- The runner on which one side of a drone stands.
- Two joints with 20.3 mm bores clamp it. Datum: the front joint's centre; the rear one is 262 mm behind.
- Toward the runner's ends, each joint grips for 22 mm from its centre.
- A rubber foot with a 19.4 mm bore is stretched over the last 51 mm at each end and alone touches flat ground.
- The front end should lie 73 to 90 mm ahead of the front joint, the rear end 125 to 150 mm behind the rear joint.
- In a hard landing each joint brings down 355 N.
- It gets scraped and bent, so the owner must be able to make a new one with a saw.
- 100 a year.

With only a saw to rely on, the runner is a straight piece of drawn tube with no holes: 20 × 0.5 mm, 474 mm long. The joints clamp it and the feet push on. It reaches 76 mm ahead of the front joint and 136 mm behind the rear one.

The rear overhang is the worst place. If the ground bears only at the very tip, the moment at the joint's edge is 355 N × (136 − 22) mm = 40 N m. A section modulus of 146 mm³ makes that 278 MPa. 6061-T6 would be at its yield there, so the tube is 7075-T6, with about 503 MPa.

The model, in CadQuery:

```python
"""Skid tube, along x from its front end at x = 0 to the rear; the front joint's centre is at x = 76.

SKID_FRONT and SKID_REAR are the places of its ends along the drone, from the drone's own origin.
"""

import cadquery as cq

SKID_D = 20
SKID_FRONT = -218
SKID_REAR = 256
LEG_WALL = 0.5

d = SKID_D
wall = LEG_WALL
length = SKID_REAR - SKID_FRONT

result = cq.Workplane("YZ").circle(d / 2).circle(d / 2 - wall).extrude(length)
```
